A control cabinet has a door of 2 mm steel sheet with a single latch. A foam seal round the edge pushes the latch side outward, and the sheet alone would bow. Design the member that keeps it straight.

Measured from the door's lower corner on the latch side:

- The latch is 53 mm in and 406 up. Its parts need the first 70 mm from the edge.
- Two level stiffeners, 20 mm deep, end 98 mm in, with their tops 270 and 510 up. The member meets their ends.
- The frame behind the door covers the outer 14 mm all round. The latch-side edge is 646 high; from there the top slopes up at 41 degrees.
- The door is 458 wide, with its hinges at the far edge.
- The seal is 6 mm foam, squeezed to 4.2, and pushes with about 0.1 N per mm.
- It may stand 30 mm into the cabinet.
- Painted with the door; 200 a year.

The longest free run is from the latch down to the door's foot, so the member has to act as a cantilever there. A 20 x 20 x 3 angle has a second moment of about 4,030 mm⁴. Over the 384 mm below the latch, the seal along the edge bends it 0.1 × 384⁴ / (8 × 210,000 × 4,030) = 0.3 mm. The seal along the foot pushes with 46 N. Taken about the hinges, 46 × 229 / 360 = 29 N of that comes on the member's end, and adds 29 × 384³ / (3 × 210,000 × 4,030) = 0.65 mm. Together that is about 1 mm, which the seal follows, as it is squeezed by 1.8.

One leg lies flat on the sheet for stitch welds, and the other stands 20 mm into the cabinet. With its heel at 98 mm it touches both stiffeners, and its flat leg ends at 78, clear of the latch.

The length is 664 mm. From 22 to 686 mm up it passes inside the frame at the foot and under the slope at the top. Both ends can therefore be cut square.

S235 angle is stock, welds to the door and needs only a saw. There are no holes.

The part in OpenSCAD (millimetres):

```openscad
// Door upright. X runs up the door, Y toward the latch-side edge and Z into the cabinet.
// The origin is on the sheet at the heel, halfway along: 98 in and 354 up from the door's lower corner.
// UPRIGHT_Z counts from the floor, 150 below that corner.

$fn = 96;

STIFFENER = 20;
STIFFENER_T = 3;
UPRIGHT_Z = [172, 836];

length = UPRIGHT_Z[1] - UPRIGHT_Z[0];

module angle() {
    rotate([90, 0, 90])
        linear_extrude(height = length, center = true)
            polygon([
                [0, 0],
                [STIFFENER, 0],
                [STIFFENER, STIFFENER_T],
                [STIFFENER_T, STIFFENER_T],
                [STIFFENER_T, STIFFENER],
                [0, STIFFENER]
            ]);
}

angle();
```
